Needed: 100,000 a year of the upper half of a server fan module's sleeve. Two fans hang in it on rubber, and it slides under the bay's roof.

Datum: mid-plane x = 0, inner end y = 0, module's underside z = 0; mm.
- Bay: 66.6 wide, roof at z = 64.6. Screws may not stand out.
- Fans: 60 square, outer faces at y = 11.5 and 91.5, upper holes at x = ±25, z = 57. Each rubber mount has a neck of 5.5 and holds its support 2 off the fan's face. The fans weigh under 0.5 kg together.
- Lower half: walls 0.8 thick, outside at x = ±33, up to z = 29.8, or 27.2 below y = 9.5, with screw holes at y = -3.5, z = 23.
- Guard: M3 threads at x = ±32.2, y = 112, z = 46.
- Latch: barbs 4.2 wide at x = ±12, from y = 113 to 120, rise through the top.
- Handle: a boss for a 3 mm screw under x = 0, y = 116; it pulls with 50 N along y.

Fans and handle hang from this piece, yet only 0.3 is free at each side of the bay. I fold it from 0.8 galvanised DX51D in a progressive die, 66 wide, with its top at z = 64.

Four ears carry the mounts. They are bent in from the side walls, and their metal comes out of windows beside the fans, so no brackets are added. A bridge of 12 stays between the windows on each side. Each ear has a 5.5 hole for the mount's neck.

At the inner end each wall runs down into a tab, set in by one thickness so that the lower half's wall laps over it flush. A collar 1 high behind the tab gives the M3 screw 1.8 of thread, where the bare sheet would give 0.8.

The barbs rise through windows of 5.0 x 7.8, with 0.4 free at each side. The inner edges of top and walls are turned inwards, to lead the module into the bay.

The part in CadQuery (millimetres):

```python
"""Cover."""

from math import radians, tan
import cadquery as cq

WIDTH, HEIGHT, LENGTH = 66, 64, 132
T, BEND_R = 0.8, 0.8
RELIEF = BEND_R + T + 0.5  # from a flange's outer face to the edge beside it
SIDE, AXIS = WIDTH / 2, HEIGHT / 2
SEAM = 30
TOP_LIP_W, TOP_LIP_H, TOP_LIP_R = 59, 3, 1.2
SIDE_LIP_W, SIDE_LIP_TOP, SIDE_LIP_R = 2.45, 60.2, 0.7
EAR_IN, EAR_LOW, EAR_TOP, EAR_CHAMFER, EAR_HOLE = 18.8, 51, 62.2, 4.5, 5.5
WINDOW_LOW, WINDOW_IN, BRIDGE = 49.8, 30.7, 12
TOP_HOLE_AT, TOP_HOLE_D = (14.6, 14.7), 5.5
JOGGLE_Z, JOGGLE_ANGLE = 28.4, 30
LAP_TOP, LAP_LOW, LAP_FRONT, LAP_END, LAP_R = 27.2, 19.4, -7.5, 9, 2.5
LAP_SCREW = (-3.5, 23)
COVER_SCREW = (112, 46)
SCREW, COLLAR_H = (3, 4, 4.5), 1  # diameter, length, head
HANDLE_SCREW = (3, 8, 4.5)
HEAD_RIM = 0.1
SUNK = 0.1
SINK = 0.55
HANDLE_SCREW_Y = 116
FAN_DEPTH = 38
FAN_PITCH = 50
FAN_Y, FAN_GAP = 11.5, 4
STACK_END = FAN_Y + 2 * FAN_DEPTH + FAN_GAP
STACK_MID = (FAN_Y + STACK_END) / 2
STANDOFF = 2
EAR_Y = FAN_Y - STANDOFF - T
FIT = 0.2
CATCH_X = 12
CATCH_W = 4.2
CATCH_Y = 120
CATCH_L = 7
CATCH_WINDOW = (CATCH_X, CATCH_Y - CATCH_L / 2 + FIT, CATCH_W + 4 * FIT, CATCH_L + 4 * FIT)  # x, y, width, length


def folded(plane, points, length):
    """Sheet whose middle line runs through the points, carried along the plane's normal."""
    points = [cq.Vector(*p) for p in points]
    runs = [(b - a).normalized() for a, b in zip(points, points[1:])]
    normals = [cq.Vector(-d.y, d.x) * (T / 2) for d in runs]

    # ends of the straight runs, each with the way to the sheet's face
    middle = [(points[0], normals[0])]
    for i, p in enumerate(points[1:-1]):
        setback = (BEND_R + T / 2) * tan(runs[i].getAngle(runs[i + 1]) / 2)
        middle.append((p - runs[i] * setback, normals[i]))
        middle.append((p + runs[i + 1] * setback, normals[i + 1]))
    middle.append((points[-1], normals[-1]))
    there = [((p + n).x, (p + n).y) for p, n in middle]
    back = [((p - n).x, (p - n).y) for p, n in reversed(middle)]

    sheet = plane.moveTo(*back[-1])
    for face in (there, back):
        sheet = sheet.lineTo(*face[0])
        for i in range(1, len(face) - 1, 2):
            sheet = sheet.lineTo(*face[i]).tangentArcPoint(face[i + 1], relative=False)
        sheet = sheet.lineTo(*face[-1])
    return sheet.close().extrude(length)


def sink_sizes(screw):
    """Hole and mouth of the countersink for a screw."""
    mouth = screw[2] + 2 * (HEAD_RIM + SUNK)
    return mouth - 2 * SINK, mouth


def on_wall(y, z, x=SIDE):
    return cq.Workplane("YZ", origin=(x, y, z))


wall, top = SIDE - T / 2, HEIGHT - T / 2
drop = T / 2 / tan(radians(JOGGLE_ANGLE))
root = EAR_Y - BEND_R

ear = folded(
    cq.Workplane("XY", origin=(0, 0, EAR_LOW)),
    [(wall, root - 1), (wall, EAR_Y + T / 2), (EAR_IN, EAR_Y + T / 2)],
    EAR_TOP - EAR_LOW,
)
ear = ear.edges("|Y").edges("<X").edges("<Z").chamfer(EAR_CHAMFER)
ear = ear.cut(
    cq.Workplane("XZ")
    .center(FAN_PITCH / 2, AXIS + FAN_PITCH / 2)
    .circle(EAR_HOLE / 2)
    .extrude(-LENGTH)
)

lip = folded(
    cq.Workplane("XY", origin=(0, 0, SEAM)),
    [(wall, RELIEF), (wall, T / 2), (SIDE - SIDE_LIP_W, T / 2)],
    SIDE_LIP_TOP - SEAM,
)
lip = lip.edges("|Y").edges("<X").fillet(SIDE_LIP_R)

top_lip = folded(
    cq.Workplane("YZ"),
    [(RELIEF, top), (T / 2, top), (T / 2, HEIGHT - TOP_LIP_H)],
    TOP_LIP_W / 2,
)
top_lip = top_lip.edges("|Y").edges("<Z").edges(">X").fillet(TOP_LIP_R)

cover = folded(
    cq.Workplane("XZ", origin=(0, LENGTH, 0)),
    [(0, top), (wall, top), (wall, SEAM)],
    LENGTH - RELIEF,
)
cover = cover.union(top_lip).union(lip)

# a window beside each fan gives the metal for an ear
window = (
    cq.Workplane("XY")
    .box(WIDTH - WINDOW_IN, STACK_MID - BRIDGE / 2 - (root - 0.5), 2 * HEIGHT - WINDOW_LOW, centered=False)
    .translate((WINDOW_IN, root - 0.5, WINDOW_LOW))
)
middle = (0, STACK_MID, 0)
cover = cover.cut(window).cut(window.mirror("XZ", middle))
cover = cover.union(ear).union(ear.mirror("XZ", middle))

# the lap, joggled in by one thickness, with a tapped collar
joggle = folded(
    cq.Workplane("XZ", origin=(0, LAP_END, 0)),
    [(wall, SEAM), (wall, JOGGLE_Z + drop), (wall - T, JOGGLE_Z - drop), (wall - T, LAP_LOW)],
    LAP_END - RELIEF,
)
lap = (
    cq.Workplane("XY")
    .box(T, LAP_END - LAP_FRONT, LAP_TOP - LAP_LOW, centered=False)
    .translate((SIDE - 2 * T, LAP_FRONT, LAP_LOW))
)
lap = lap.edges("|X").edges("<Y").edges(">Z").fillet(LAP_R)
lap = lap.edges("|X").edges("<Y").edges("<Z").fillet(T)
collar = on_wall(*LAP_SCREW, SIDE - T).circle((SCREW[0] + T) / 2).extrude(-T - COLLAR_H)
cover = (
    cover.union(joggle)
    .union(lap)
    .union(collar)
    .copyWorkplane(on_wall(*LAP_SCREW, SIDE - T))
    .hole(SCREW[0], T + COLLAR_H)
)

cover = cover.copyWorkplane(on_wall(*COVER_SCREW)).cskHole(*sink_sizes(SCREW), 90, depth=T)
cover = cover.cut(
    cq.Workplane("XY", origin=(*CATCH_WINDOW[:2], HEIGHT)).box(*CATCH_WINDOW[2:], 4 * T)
)
cover = cover.union(cover.mirror("YZ"))

cover = cover.copyWorkplane(cq.Workplane("XY", origin=(*TOP_HOLE_AT, HEIGHT))).hole(TOP_HOLE_D, 2 * T)
cover = cover.copyWorkplane(cq.Workplane("XY", origin=(0, HANDLE_SCREW_Y, HEIGHT))).cskHole(
    *sink_sizes(HANDLE_SCREW), 90, depth=T
)

result = cover
```
